Close off the back of a robot car, where a rocking axle and its pivot would otherwise be open to fingers. Datum on the ground midway between the axles, x forward, z up, mm.

Two upright lugs on the chassis offer M3 nuts at y ±19, z 33.2; their rear faces are at x −120.5. The pivot's bolt ends at x −117.5 on the centre line, z 43. The axle's box reaches x −106 with its screw heads, is 122 wide and, when level, stands from z 26 to 68.5. It rocks 6° each way about the pivot's bolt. Cables hang above z 72, and the rear wheels can come in to y ±64. Keep at least 20 above the ground.

It carries nothing but knocks and hands. Dry indoor use, 2,000 a year, and visible, so it should match the car's grey metal.

This is a guard with no working load, so one 1.52 mm sheet of 5052 on two screws is enough. It is cut, creased twice and anodised grey.

The flat middle lies against the lugs, with its outer face at x −122, and clears the end of the pivot bolt by 3 mm. It runs 31 mm to each side, past both lugs. There the wings turn forward by 12° and reach y ±61, the full width of the axle's box, while staying inside the wheels. The two shallow creases also stiffen a sheet that is held only near its lower edge.

Its height matches the level box, from z 26 to 68.5, so the mechanism is then covered from behind and the cables above stay free. It does not cover the whole travel: at 6° the box's corners reach 43 + 25.5 cos 6° + 61 sin 6° = 74.7 on one side and 43 − 17 cos 6° − 61 sin 6° = 19.7 on the other, and show about 6 mm past the cover's edges. The cables at z 72 and the 20 mm above the ground leave no height to hide them fully. The box rocks about a fore-and-aft axis, so it keeps its 8 mm from the wings and can't pinch a finger against them. The screw holes are plain 3.4 mm ones, and the free outer corners are rounded to 3 mm for hands.

The part in CadQuery (millimetres):

```python
"""Tail cover."""

from math import cos, radians, sin, tan
import cadquery as cq

SKIN = 1.52
CLEAR = {2: 2.2, 2.5: 2.8, 3: 3.4, 4: 4.3}  # clearance holes
HALF = 61
FLOOR_Z = 26
CARRIER_TOP = 68.5
TAIL_X, TAIL_HALF, TAIL_SWEEP, TAIL_SCREW_Y = -122, 31, 12, 19
TAIL_SCREW_Z = 33.2
SIDES = (1, -1)

t, sweep = SKIN, radians(TAIL_SWEEP)
tip_x = TAIL_X + (HALF - TAIL_HALF) * tan(sweep)

# One side of the sheet's section, from the inner crease round to the outer one
side = [
    (TAIL_X + t, -TAIL_HALF + t * tan(sweep / 2)),
    (tip_x + t * cos(sweep), -HALF + t * sin(sweep)),
    (tip_x, -HALF),
    (TAIL_X, -TAIL_HALF),
]
section = side + [(x, -y) for x, y in reversed(side)]

cover = (
    cq.Workplane("XY", origin=(0, 0, FLOOR_Z))
    .polyline(section)
    .close()
    .extrude(CARRIER_TOP - FLOOR_Z)
)

# Bends: inside radius t, outside radius 2 t
cover = cover.edges("|Z").edges(">>X[1]").fillet(t)
cover = cover.edges("|Z").edges("<X").fillet(2 * t)

# Rounded corners of the wings
cover = cover.faces("<Y or >Y").edges("not |Z").fillet(3)

# Screw holes
holes = (
    cq.Workplane("YZ", origin=(TAIL_X, 0, 0))
    .pushPoints([(s * TAIL_SCREW_Y, TAIL_SCREW_Z) for s in SIDES])
    .circle(CLEAR[3] / 2)
    .extrude(5)
)

result = cover.cut(holes)
```
